Behind a servo motor's rear shield, one piece must back the bearing's wave washer and seat the resolver true to the shaft; it must also lift off over the resolver's 20 mm rotor, which stays on the shaft. Taken from the shield's rear face, the shield's hub is 35.98 mm across and 5 mm long, the washer starts at 4 mm and gives 40 N at 1.4 mm height, and the resolver's 39 mm rim, 2 mm thick, starts at 9.5 mm and is held by a 49 mm clamp ring with M3 screws on a 44 mm circle at 80°, 200° and 320°. The shield has M3 threads on a 58 mm circle at 30°, 150° and 270°, and a lead bush with a 12 x 10.5 mm head, 5 mm high, its short side radial, stands 32 mm from the axis at 90°; 3,000 plates are needed a year, for use in purged air.

The hub bore and the resolver seat decide how true the resolver runs, so I turn the plate from 6061 bar and hold the two seats within a 0.02 mm position tolerance. It is anodised black.

The front bore is 36 H6 and 5.4 mm deep, which leaves 1.4 mm for the washer. The rear seat is 39.02 mm across but only 1.8 mm deep: the resolver's rim stands 0.2 mm out, so the ring clamps the rim and not the plate. Between them a 21.5 mm bore passes the 20 mm rotor.

A 70 mm flange, 6.5 mm thick, carries the screws to the shield. A 49 mm hub rises to 11.3 mm and gives the clamp ring's threads 7 mm of depth. The flange is notched from 25.3 mm outward, which clears the bush's head by 1.4 mm and leaves the hub whole.

The model, in build123d:

```python
"""Rear plate."""

import math
from build123d import *

PITCH = {3: 0.5, 4: 0.7}
CLEAR = {3: 3.4, 4: 4.5, 6: 6.6}
LEAD_IN = 0.5
EDGE_BREAK = 0.3
PILOT_PLAY = 0.02
FLANGE_T = 8
CLAMP_PROUD = 0.2  # the resolver's rim stands this far out of its seat, so that the clamp ring bears on the rim alone
BODY_L = 95
SHIELD_X = FLANGE_T + BODY_L
SHIELD_T = 8
SHIELD_HUB_D = 36
REAR_BEARING = (12, 28, 8)  # 6001
REAR_BEARING_X = 107
WAVE_HIGH = 1.4
WAVE_X = REAR_BEARING_X + REAR_BEARING[2]
PLATE_X, PLATE_D, PLATE_T = SHIELD_X + SHIELD_T, 70, 6.5
PLATE_BORE = 21.5  # the plate comes off over the resolver's rotor, which a puller then reaches
PLATE_NOTCH_W, PLATE_NOTCH_FROM, PLATE_NOTCH_R = 22, 25.3, 4.5
PLATE_CIRCLE, PLATE_ANGLES = 58, (30, 150, 270)
RESOLVER_X = 120.5
RESOLVER_RIM_D, RESOLVER_RIM_T = 39, 2
RING_X = RESOLVER_X + RESOLVER_RIM_T
RING_OD = 49
RING_CIRCLE, RING_ANGLES = 44, (80, 200, 320)
RING_THREAD, RING_DRILL = 7, 9


def polar(radius, angle):
    return radius * math.cos(math.radians(angle)), radius * math.sin(math.radians(angle))


def on_circle(diameter, angles, z=0):
    return [(*polar(diameter / 2, a), z) for a in angles]


def section(corners):
    """Half section of a round piece. A corner is (r, z), or (r, z, "C", chamfer), or (r, z, "R", radius)."""
    with BuildSketch(Plane.XZ) as sketch:
        Polygon(*[c[:2] for c in corners], align=None)
        for r, z, kind, size in (c for c in corners if len(c) == 4):
            (chamfer if kind == "C" else fillet)(sketch.vertices().sort_by_distance((r, z, 0))[0], size)
    return sketch.sketch


def tapped_holes(places, size, thread, drill):
    """Blind tapped holes, down the -z of each place."""
    with Locations(*places):
        Cylinder(size / 2, thread, align=(Align.CENTER, Align.CENTER, Align.MAX), mode=Mode.SUBTRACT)
        Cylinder((size - PITCH[size]) / 2, drill, align=(Align.CENTER, Align.CENTER, Align.MAX), mode=Mode.SUBTRACT)


PLATE_H = RING_X - CLAMP_PROUD - PLATE_X
PLATE_FRONT_BORE = [(SHIELD_HUB_D / 2, 0, "C", LEAD_IN), (SHIELD_HUB_D / 2, WAVE_X + WAVE_HIGH - PLATE_X), (PLATE_BORE / 2, WAVE_X + WAVE_HIGH - PLATE_X)]
PLATE_REAR_BORE = [((RESOLVER_RIM_D + PILOT_PLAY) / 2, PLATE_H, "C", EDGE_BREAK), ((RESOLVER_RIM_D + PILOT_PLAY) / 2, RESOLVER_X - PLATE_X), (PLATE_BORE / 2, RESOLVER_X - PLATE_X)]
PLATE_OUTSIDE = [(RING_OD / 2, PLATE_H, "C", EDGE_BREAK), (RING_OD / 2, PLATE_T, "R", 0.8), (PLATE_D / 2, PLATE_T, "C", LEAD_IN), (PLATE_D / 2, 0, "C", EDGE_BREAK)]

with BuildPart() as plate:
    revolve(section([*PLATE_FRONT_BORE, *PLATE_REAR_BORE[::-1], *PLATE_OUTSIDE]), Axis.Z)
    with BuildSketch():
        with Locations((0, PLATE_NOTCH_FROM)):
            RectangleRounded(PLATE_NOTCH_W, PLATE_NOTCH_W, PLATE_NOTCH_R, align=(Align.CENTER, Align.MIN))
    extrude(amount=PLATE_H, mode=Mode.SUBTRACT)
    with Locations(*on_circle(PLATE_CIRCLE, PLATE_ANGLES)):
        Hole(CLEAR[3] / 2)
    tapped_holes(on_circle(RING_CIRCLE, RING_ANGLES, PLATE_H), 3, RING_THREAD, RING_DRILL)

result = plate.part
```
